The customer's arm link bolts to this piece, at the front of a gear joint. Links are changed often. Take the output face as zero and measure inward.

- Link: 90 mm pilot, sixteen M4 screws on a 77 mm circle, every 22.5° from 0°. They run on through the gear ring into threads behind it.
- Gear ring: face at 6.5 mm, 86 mm outside, 68 mm bore free to 9.2 mm. An O-ring in the mouth of that bore seals on this piece's back face and keeps the gear's grease in. Four M3 threads behind it, same circle, from 56.25° every 90°, hold this piece when no link is fitted. A 3 mm dowel at 11.25° reaches forward to 3.5 mm.
- Gear cup: it stands still inside the gear ring while this piece turns. It starts at 8.5 mm and is 64 mm across where the cam bulges it.
- Cable tube, 32 mm bore: a nose 36.8 mm across, with a 1 mm O-ring in a groove 35.5 mm across its floor, starts at 2 mm. A thin disc on it, 62 mm across, lies from 6 to 7 mm, with six M2.5 screws on a 56 mm circle, every 60° from 0°. The disc has to flex inside its screwed rim.

Loads are 204 N m of torque, with emergency stops near 350 N m, and 258 N m of tilt. Yearly need: 800.

The link's torque goes through by friction: sixteen M4 screws at 4 kN and a coefficient of 0.15 grip 16 × 4,000 × 0.15 × 0.0385 = 370 N m, just above the stop. So the flange is a flat clamped ring, 6.5 mm thick, with 4.5 mm clearance holes.

I turn it from C45. Repeated link changes would bruise an aluminium pilot, and the small M2.5 threads are only 3.7 mm deep.

A spigot of 67.98 mm, 2.5 mm long, centres it in the gear ring. The dowel hole is 3.1 mm, so the dowel only sets the angle. The four M3 heads sink 3.5 mm, below the link's face, with 3 mm of steel under them.

At the back, a 62 mm seat centres the tube's disc. Inside 51 mm the seat is relieved by 0.5 mm, which lets the disc flex. The 37 mm bore leaves the nose 0.1 mm all round, and squeezes its O-ring from 1 mm to 0.75 mm to keep the grease in. Inside the spigot, the 65 mm recess clears the gear cup by 0.5 mm.

CAD program (build123d, mm):

```python
"""Output flange."""

import math
from build123d import *

SLIP = 0.02  # comes off the spigot's diameter, so that it slides into the gear ring
DEBURR, EDGE, LEAD = 0.2, 0.3, 0.5  # small and usual broken edge, lead-in chamfer
PITCH = {2: 0.4, 2.5: 0.45, 3: 0.5, 4: 0.7, 12: 1.5}
CLEAR = {2: 2.4, 2.5: 2.9, 3: 3.4, 4: 4.5}
RUN_OUT = 3  # pitches drilled past a blind thread
FLANGE_D = 90
SPLINE_Y = 6.5
LOAD_HOLES = (38.5, 16, 0)  # size 25 gear unit's output face: 16 x M4 on 77
FLANGE_SCREWS = (LOAD_HOLES[0], 4, 56.25)
HEAD_ROOM_D = 6
FLANGE_SEAT = 3.5
FLANGE_DOWEL = (LOAD_HOLES[0], 1, 11.25)
DOWEL_ROOM = 0.3
DOWEL_FREE_D = 3.1
FLANGE_DOWEL_Y = 3.5
GEAR_PILOT_D = 68
SPIGOT_L = 2.5
TEETH_Y = SPLINE_Y + SPIGOT_L
TUBE_Y = 2
MOUTH_D = 35
TUBE_DISC_D = 62
TUBE_DISC_Y = 6
TUBE_DISC_T = 1
TUBE_SCREWS = (28, 6, 0)
TUBE_THREAD = 3.7
FLANGE_RECESS_D, DISC_RELIEF_D, DISC_RELIEF, NOSE_SEAT_D, NOSE_PLAY = 65, 51, 0.5, 37, 0.2
TUBE_DISC_END_Y = TUBE_DISC_Y + TUBE_DISC_T
DOWN = (Align.CENTER, Align.CENTER, Align.MAX)


def chamfered(corners):
    """The (diameter, z) points of a half section whose corners are (diameter, station) or (diameter, station, chamfer)."""
    front, points = min(c[1] for c in corners), []
    for before, (d, y, *cut), after in zip(corners[-1:] + corners[:-1], corners, corners[1:] + corners[:1]):
        for toward in (before, after) if cut else (None,):
            part = cut[0] / math.hypot((toward[0] - d) / 2, toward[1] - y) if cut else 0
            step = ((toward[0] - d) * part, (toward[1] - y) * part) if cut else (0, 0)
            points.append((round(d + step[0], 4), round(y + step[1] - front, 4)))
    return points


def section(corners):
    with BuildSketch(Plane.XZ) as half:
        with BuildLine():
            Polyline([(d / 2, z) for d, z in chamfered(corners)], close=True)
        make_face()
    return half.sketch


def angles(pattern):
    _, count, first, *step = pattern
    return [first + k * (step[0] if step else 360 / count) for k in range(count)]


def on_front(pattern, z=0):
    """Places on a face that looks to the output, for holes that go in toward the rear."""
    return Locations([Rot(0, 0, a) * Pos(pattern[0], 0, z) * Rot(180, 0, 0) for a in angles(pattern)])


def on_rear(pattern, z):
    return Locations([Rot(0, 0, a) * Pos(pattern[0], 0, z) for a in angles(pattern)])


def bore(d, depth):
    Cylinder(d / 2, depth, align=DOWN, mode=Mode.SUBTRACT)


def tapped(size, depth):
    bore(size, depth)
    bore(size - PITCH[size], depth + RUN_OUT * PITCH[size])


def chamfered_hole(d, mouth, depth=None):
    CounterSinkHole(d / 2, d / 2 + mouth, depth, counter_sink_angle=90)


FLANGE = [(MOUTH_D, 0, LEAD), (FLANGE_D, 0, LEAD), (FLANGE_D, SPLINE_Y, EDGE), (GEAR_PILOT_D - SLIP, SPLINE_Y),
          (GEAR_PILOT_D - SLIP, TEETH_Y, EDGE), (FLANGE_RECESS_D, TEETH_Y), (FLANGE_RECESS_D, TUBE_DISC_END_Y),
          (TUBE_DISC_D, TUBE_DISC_END_Y, DEBURR), (TUBE_DISC_D, TUBE_DISC_Y), (DISC_RELIEF_D, TUBE_DISC_Y), (DISC_RELIEF_D, TUBE_DISC_Y - DISC_RELIEF),
          (NOSE_SEAT_D, TUBE_DISC_Y - DISC_RELIEF, LEAD), (NOSE_SEAT_D, TUBE_Y - NOSE_PLAY), (MOUTH_D, TUBE_Y - NOSE_PLAY)]
FLANGE_DOWEL_DEPTH = SPLINE_Y - FLANGE_DOWEL_Y + DOWEL_ROOM

with BuildPart() as flange:
    revolve(section(FLANGE), Axis.Z)
    with on_front(LOAD_HOLES):
        chamfered_hole(CLEAR[4], DEBURR)
    with on_front(FLANGE_SCREWS):
        CounterBoreHole(CLEAR[3] / 2, HEAD_ROOM_D / 2, FLANGE_SEAT)
    with on_rear(FLANGE_DOWEL, SPLINE_Y):
        chamfered_hole(DOWEL_FREE_D, LEAD, FLANGE_DOWEL_DEPTH)
    with on_rear(TUBE_SCREWS, TUBE_DISC_Y):
        tapped(2.5, TUBE_THREAD)

result = flange.part
```
